A chamber lid hangs on a 40 mm column, 267 mm from its axis. It may swing only when raised and must come down within 1 mm of its place. An L-shaped track in the column ensures this, together with the part wanted here, which stands fixed in the column's housing and reaches into the track.

Radii count from the column's axis. The housing's wall runs from 22 to 40 mm and has a radial hole of 12 mm. The track's upright leg is 10 mm wide, its level leg 12 mm. The floor lies at 15 mm, with 1 mm root radii and ridges up to 16.2 mm. Outside, a flange begins 9 mm above the hole's axis.

The part is also the end stop of the swing, against a motor peak of 30 N·m. It must come out from outside, so that the column can be removed. Dry cabinet; 25 a year.

At the swing's end the track meets the pin at about 18 mm radius, with 30,000 / 18 = 1,670 N. The nose is 9.92 mm across and is bent hardest 5 mm behind that point: 1,670 × 5 / (π × 9.92³ / 32) = 87 MPa. Tempered 42CrMo4 carries this easily and resists wear from the track.

- **Nose:** 0.08 mm of play in the upright leg lets the lid stray 0.04 × 267 / 18 = 0.6 mm to each side. The tip stops at radius 16.4 mm, clear of the track's root radii and ridges.
- **Shank:** 12.03 mm, pressed into the 12 mm hole over 15 mm of length. A short taper leads it in.
- **Head:** 16 × 6 mm. It sets the depth and stays 1 mm below the flange. Its M5 thread takes a puller.

Nose and shank are turned in one set-up, so they run true; then the head is faced and tapped, and the pin blackened.

CAD program (FreeCAD, mm):

```python
"""Guide pin. Pressed into the column housing up to its head, which is tapped for a puller.
z = 0 is the nose's tip, 16.4 from the column's axis, and z runs outward to the head"""

import FreeCAD as App
import Part
from FreeCAD import Vector

Z = Vector(0, 0, 1)
PITCH = {3: 0.5, 4: 0.7, 5: 0.8, 6: 1, 8: 1.25, 10: 1.5}
COLUMN_D = 40
HOUSING_D = 80
GUIDE_PIN_D = 10
GUIDE_PIN_SHANK = 12
GUIDE_PIN_TIP = 16.4
GUIDE_PIN_HEAD = (16, 6)
GUIDE_PIN_PULLER_L = 8


def turn(profile):
    """Revolves (radius, z) corners about z."""
    corners = [Vector(r, 0, z) for r, z in profile]
    section = Part.Face(Part.makePolygon(corners + corners[:1]))
    return section.revolve(Vector(0, 0, 0), Z, 360)


def tap(shape, size, mouth, way, depth):
    """Blind tapped hole, drilled three pitches deeper."""
    thread = Part.makeCylinder(size / 2, depth, mouth, way)
    core = Part.makeCylinder((size - PITCH[size]) / 2, depth + 3 * PITCH[size], mouth, way)
    return shape.cut(thread).cut(core)


nose, shank, (head_d, head_t) = GUIDE_PIN_D / 2 - 0.04, GUIDE_PIN_SHANK / 2 + 0.015, GUIDE_PIN_HEAD
step, collar = COLUMN_D / 2 + 3 - GUIDE_PIN_TIP, HOUSING_D / 2 - GUIDE_PIN_TIP
pin = turn([
    (0, 0),
    (nose - 0.3, 0),
    (nose, 0.3),
    (nose, step),
    (shank, step + 2),
    (shank, collar),
    (head_d / 2, collar),
    (head_d / 2, collar + head_t),
    (0, collar + head_t),
])
pin = tap(pin, 5, Vector(0, 0, collar + head_t), -Z, GUIDE_PIN_PULLER_L)

result = pin
Part.show(result)
```
